The bottom half of a DNA gel power supply, 3,000 a year, carries mains parts beside open buffer. Millimetres: x from the middle, y back from the front wall, z from the bench.
- Underside: z 5, on feet.
- Roof shell, at z 49: 263x79, plus a plinth x ±124, y -6.5 to 83, less a front notch x ±57.5 to y 8.5. Its screw bosses end at z 68, at (±85,9) and (±68,70).
- Boards, undersides z 17.5: holes at (-121,21), (-18,21), (-18,72), (-114,72), (3,15.75), (73,15.75), (3,60.25), (73,60.25).
- Rear wall (x,z): inlet 20x27.5 at (106,30); fuse 12.2, flat at 5.3, at (83.5,22); 40 fan at (25,28), screws 32 apart.
- Right wall (y,z): switch 20, key 2.2, at (17.5,34).
- Light plate: screws from below at (±40,24); lead 10x6 through the notch at (-7,12).
- Lid sensors, 8.5 tall, 2.1 square: x ±125.6, z 32.5.
- Warm air leaves at the notch, downward under the roof's eave, whose inside spans x ±41, from y 6 back, up to z 61.5; tank rim z 54.

Mains parts call for a flame-retardant insulator, and the many bosses and openings for a moulding: PC-ABS V0, 2.5 mm walls, 1 degree of draft. Side cores form the wall openings.

The roof's bosses end 19 mm above the seam, so four hollow towers rise to them. A 7 mm bore lets a short screw pass up from below to a 2.5 mm web at the top. Ribs 1.2 mm thick at the seam, and by their draft 1.9 mm at the floor, brace the towers to the walls.

A lip 2 mm high locates the roof. The boards stand on bosses 6 mm across with 2.4 mm pilots, 10 mm above the floor, which keeps their solder side clear of a shallow spill. Two 3 mm drains empty it.

At the notch a weir rises to z 58, 4 mm above the tank's rim, so air gets out but an overfilled tank spills elsewhere first. Slots 2.5 mm wide make the fan's grille and a second vent. Each lid sensor stands on a ledge against the closed front wall, so it needs no opening.

CAD program (FreeCAD, mm):

```python
"""Lower shell."""

import math
import FreeCAD as App
import Part
from FreeCAD import Vector

WALL, DRAFT, FINE_DRAFT = 2.5, 1, 0.5
BOSS_D, PILOT_D, CLEAR_D, BOSS_FLOOR = 6, 2.4, 3.2, 1.8  # for 2.9 mm tapping screws
HALF_W = 131.5
DEPTH = 79
FRONT_R = 3.5
REAR_R = 13
PLINTH_X, PLINTH_Y, PLINTH_R = 124, (-6.5, 83), 6
NOTCH_X, NOTCH_Y = 57.5, 8.5
BOTTOM_Z = 5
SEAM_Z = 49
LIP_H, LIP_PLAY = 2, 0.15
TOWERS, TOWER_D, TOWER_BORE, TOWER_Z = [(-85, 9), (85, 9), (-68, 70), (68, 70)], 10.5, 7, 68
RIB_T, CLIP_Y, CLIP_W, CLIP_H = 1.2, (-0.5, 78), (1.8, 2.2), 5  # ribs brace the towers; their slots grip the sensors' lead and the anode's
EAVE_X = 43
EAVE_WALL = 2
WEIR_Z = 58
WEIR_T = 1.7
DRAINS, DRAIN_D = [(-70, 1), (70, 1)], 3
VENT_X, VENT_Z, VENT_W, VENT_H, VENT_PITCH = -98, 30, 2.5, 24, 5
WIRE_HOLE_X, WIRE_HOLE_Z, WIRE_HOLE = -7, 12, (10, 6)  # to the light board
BOARD_Z = 17.5  # underside of converter board and 24 V supply
CONVERTER_SCREWS = [(-121, 21), (-18, 21), (-18, 72), (-114, 72)]
PSU_AT = (38, 38)
PSU_HOLES = (70, 44.5)
PSU_SCREWS = [(PSU_AT[0] + i * PSU_HOLES[0] / 2, PSU_AT[1] + k * PSU_HOLES[1] / 2) for i in (-1, 1) for k in (-1, 1)]
INLET_AT, INLET_CUT = (106, 30), (27.5, 20)  # IEC 60320 C14, on its side
FUSE_AT, FUSE_HOLE, FUSE_FLAT = (83.5, 22), 12.2, 5.3  # the flat keeps the holder from turning
ROCKER_AT, ROCKER_HOLE, ROCKER_KEY = (17.5, 34), 20, (2.2, 1.6)
FAN_AT = (25, 28)
FAN_P = 32
FAN_BORE = 37.4
FAN_SCREW_D = 4
FAN_HEAD_D = 7.5
FAN_SCREWS = [(i * FAN_P / 2, k * FAN_P / 2) for i in (-1, 1) for k in (-1, 1)]
REED_X, REED_Z, REED = 125.6, 32.5, (2.1, 8.5, 2.1)  # upright on a ledge in each front corner, behind the lid's magnets
BASE_SCREWS = [(-40, 24), (40, 24)]
BASE_PILOT = 8.2
FLOOR_Z = BOTTOM_Z + WALL


def lean(height, draft=DRAFT):
    return abs(height) * math.tan(math.radians(draft))


def span(half, about=0):
    return about - half, about + half


def inset(pair, by):
    return pair[0] + by, pair[1] - by


def outline(xs, ys, z, radii):
    """A rectangle at height z, with (front, rear) corner radii."""
    corners = [Vector(xs[0], ys[0], z), Vector(xs[1], ys[0], z), Vector(xs[1], ys[1], z), Vector(xs[0], ys[1], z)]
    bends = []
    for i, corner in enumerate(corners):
        r = radii[i // 2]
        back = (corners[i - 1] - corner).normalize() * r
        ahead = (corners[(i + 1) % 4] - corner).normalize() * r
        bends.append((corner + back, corner + (back + ahead) * (1 - math.sqrt(0.5)), corner + ahead))
    edges = []
    for i, bend in enumerate(bends):
        edges.append(Part.LineSegment(bends[i - 1][2], bend[0]).toShape())
        if radii[i // 2]:
            edges.append(Part.Arc(*bend).toShape())
    return Part.Wire(edges)


def block(xs, ys, zs, r=0, draft=DRAFT, edge=0):
    """An outline at zs[0], extended to zs[1]: it narrows by the draft (widens, if negative), and its far edge is rounded."""
    radii = r if isinstance(r, tuple) else (r, r)
    out = lean(zs[1] - zs[0], draft)
    far_radii = [radius and radius - out for radius in radii]
    prism = Part.makeLoft([outline(xs, ys, zs[0], radii),
                           outline(inset(xs, out), inset(ys, out), zs[1], far_radii)], True, True)
    if edge:
        prism = prism.makeFillet(edge, [e for e in prism.Edges if abs(e.CenterOfMass.z - zs[1]) < 0.01])
    return prism


def post(at, d, zs, draft=FINE_DRAFT):
    """A round post, d across at zs[0], that narrows by the draft toward zs[1] (widens, if negative)."""
    far = d / 2 - lean(zs[1] - zs[0], draft)
    (z0, r0), (z1, r1) = sorted([(zs[0], d / 2), (zs[1], far)])
    return Part.makeCone(r0, r1, z1 - z0, Vector(at[0], at[1], z0))


def both(shape):
    return [shape, shape.mirror(Vector(0, 0, 0), Vector(1, 0, 0))]


def on_wall(point, out, x_dir):
    """A placement on the lower shell's drafted outside, over a point of the seam's outline; its z points outward."""
    out, x_dir = Vector(*out), Vector(*x_dir)
    z_dir = out - Vector(0, 0, lean(1))
    return App.Placement(Vector(*point) - out * lean(SEAM_Z - point[2]),
                         App.Rotation(x_dir, z_dir.cross(x_dir), z_dir, "ZXY"))


def on_rear(x, z):
    return on_wall((x, PLINTH_Y[1], z), (0, 1, 0), (-1, 0, 0))


INLET_ON = on_rear(*INLET_AT) * App.Placement(Vector(0, 0, 0), App.Rotation(Vector(0, 0, 1), 90))
FUSE_ON, FAN_ON = on_rear(*FUSE_AT), on_rear(*FAN_AT)
ROCKER_ON = on_wall((HALF_W, *ROCKER_AT), (1, 0, 0), (0, 1, 0))
WIRE_HOLE_ON = on_wall((WIRE_HOLE_X, NOTCH_Y, WIRE_HOLE_Z), (0, -1, 0), (1, 0, 0))
THROUGH = span(WALL + 0.2)


def placed(on, shapes):
    return [shape.transformed(on.toMatrix()) for shape in shapes]


def round_cut(d):
    return Part.makeCylinder(d / 2, THROUGH[1] - THROUGH[0], Vector(0, 0, THROUGH[0]))


def slot(x, length):
    """An upright vent slot through the wall."""
    r, z = VENT_W / 2, THROUGH[0]
    y = length / 2 - r
    a, b = Vector(x + r, y, z), Vector(x - r, y, z)
    c, d = Vector(x - r, -y, z), Vector(x + r, -y, z)
    wire = Part.Wire([
        Part.Arc(a, Vector(x, y + r, z), b).toShape(),
        Part.LineSegment(b, c).toShape(),
        Part.Arc(c, Vector(x, -y - r, z), d).toShape(),
        Part.LineSegment(d, a).toShape(),
    ])
    return Part.Face(wire).extrude(Vector(0, 0, THROUGH[1] - THROUGH[0]))


def housing(body_z, plinth_z, by=0, draft=DRAFT, edge=0):
    """The housing's outline at the seam, set in by `by`, drafted up or down to the ends of body and plinth."""
    body = block(span(HALF_W - by), inset((0, DEPTH), by), (SEAM_Z, body_z), (FRONT_R + 1 - by, REAR_R - by), draft, edge)
    plinth = block(span(PLINTH_X - by), inset(PLINTH_Y, by), (SEAM_Z, plinth_z), PLINTH_R - by, draft, edge)
    notch = block(span(NOTCH_X + by), (-20, NOTCH_Y + by), (SEAM_Z, body_z), 1 + by, -draft)
    return body.fuse(plinth).removeSplitter().cut(notch)


def lower_form(by=0):
    """The lower shell's outside, or with by = WALL the room in it."""
    return housing(BOTTOM_Z + by, BOTTOM_Z + by, by, edge=0.5 if by else 0.9)


def screw_wells():
    """The holes by which screws go into the lower shell from below."""
    return [post(at, TOWER_BORE, (TOWER_Z - WALL, BOTTOM_Z), -FINE_DRAFT) for at in TOWERS] + [
        post(at, PILOT_D, (BOTTOM_Z, BOTTOM_Z + BASE_PILOT)) for at in BASE_SCREWS]


lip = housing(SEAM_Z + LIP_H, SEAM_Z + LIP_H, WALL / 2 + LIP_PLAY / 2, 0).cut(
    housing(SEAM_Z + LIP_H, SEAM_Z + LIP_H, WALL, 0))

shell = lower_form().cut(lower_form(WALL))
shell = shell.fuse(lip).removeSplitter()
shell = shell.fuse(block(span(EAVE_X - EAVE_WALL - 0.4), (NOTCH_Y + WALL - WEIR_T, NOTCH_Y + WALL), (SEAM_Z, WEIR_Z), draft=FINE_DRAFT))

guide = REED_X - REED[0] / 2 - 0.15
for reach, top in ((0, REED_Z + REED[1] / 2), (RIB_T, REED_Z - REED[1] / 2)):  # each sensor's guide and ledge
    shell = shell.fuse(both(block((guide - RIB_T, guide + reach), (WALL - 1, WALL + 3), (top, FLOOR_Z), draft=-FINE_DRAFT)))

shell = shell.fuse([post(at, TOWER_D, (TOWER_Z, FLOOR_Z), -FINE_DRAFT) for at in TOWERS])
shell = shell.cut([post(at, CLEAR_D, (TOWER_Z, TOWER_Z - WALL)) for at in TOWERS])
ribs, clips = [], []
for x, y in TOWERS:
    rear = y > DEPTH / 2
    ys = (y + TOWER_BORE / 2, PLINTH_Y[1] - WALL + 0.5) if rear else (PLINTH_Y[0] + WALL - 0.5, y - TOWER_BORE / 2)
    ribs.append(block(span(RIB_T / 2, x), ys, (SEAM_Z, FLOOR_Z), draft=-FINE_DRAFT))
    clips.append(block(span(RIB_T, x), span(CLIP_W[rear] / 2, CLIP_Y[rear]), (SEAM_Z, SEAM_Z - CLIP_H), draft=FINE_DRAFT))
shell = shell.fuse(ribs).removeSplitter().cut(clips)

shell = shell.cut([post(at, DRAIN_D, (FLOOR_Z, BOTTOM_Z), DRAFT) for at in DRAINS])
board_screws = CONVERTER_SCREWS + PSU_SCREWS
shell = shell.fuse([post(at, BOSS_D, (BOARD_Z, FLOOR_Z), -FINE_DRAFT) for at in board_screws])
shell = shell.cut([post(at, PILOT_D, (BOARD_Z, FLOOR_Z)) for at in board_screws])
shell = shell.fuse([post(at, BOSS_D, (BOTTOM_Z + BASE_PILOT + BOSS_FLOOR, FLOOR_Z), -FINE_DRAFT) for at in BASE_SCREWS])
shell = shell.removeSplitter().cut(screw_wells())

openings = placed(INLET_ON, [block(span(INLET_CUT[0] / 2), span(INLET_CUT[1] / 2), THROUGH, 1.5, 0)])
openings += placed(FUSE_ON, [round_cut(FUSE_HOLE).common(block((-FUSE_HOLE, FUSE_FLAT), span(FUSE_HOLE), span(2 * WALL), draft=0))])
openings += placed(ROCKER_ON, [round_cut(ROCKER_HOLE).fuse(
    block(span(ROCKER_KEY[0] / 2), span(ROCKER_KEY[1] / 2, ROCKER_HOLE / 2), THROUGH, draft=0)).removeSplitter()])
vents = [k * VENT_PITCH for k in range(-3, 4)]
openings += placed(FAN_ON, [slot(x, 2 * math.sqrt((FAN_BORE / 2 - 1) ** 2 - x * x)) for x in vents])
openings += placed(on_rear(VENT_X, VENT_Z), [slot(x, VENT_H) for x in vents])
openings += placed(WIRE_HOLE_ON, [block(span(WIRE_HOLE[0] / 2), span(WIRE_HOLE[1] / 2), THROUGH, 1, 0)])
shell = shell.cut(openings)

screw_r, head_r = FAN_SCREW_D / 2 + 0.15, FAN_HEAD_D / 2
for x, y in FAN_SCREWS:
    hole = round_cut(2 * screw_r).translated(Vector(x, y, 0))
    sink = Part.makeCone(head_r, screw_r, head_r - screw_r, Vector(x, y, 0), Vector(0, 0, -1))
    shell = shell.cut(placed(FAN_ON, [hole, sink]))

result = shell.removeSplitter()
Part.show(result)
```
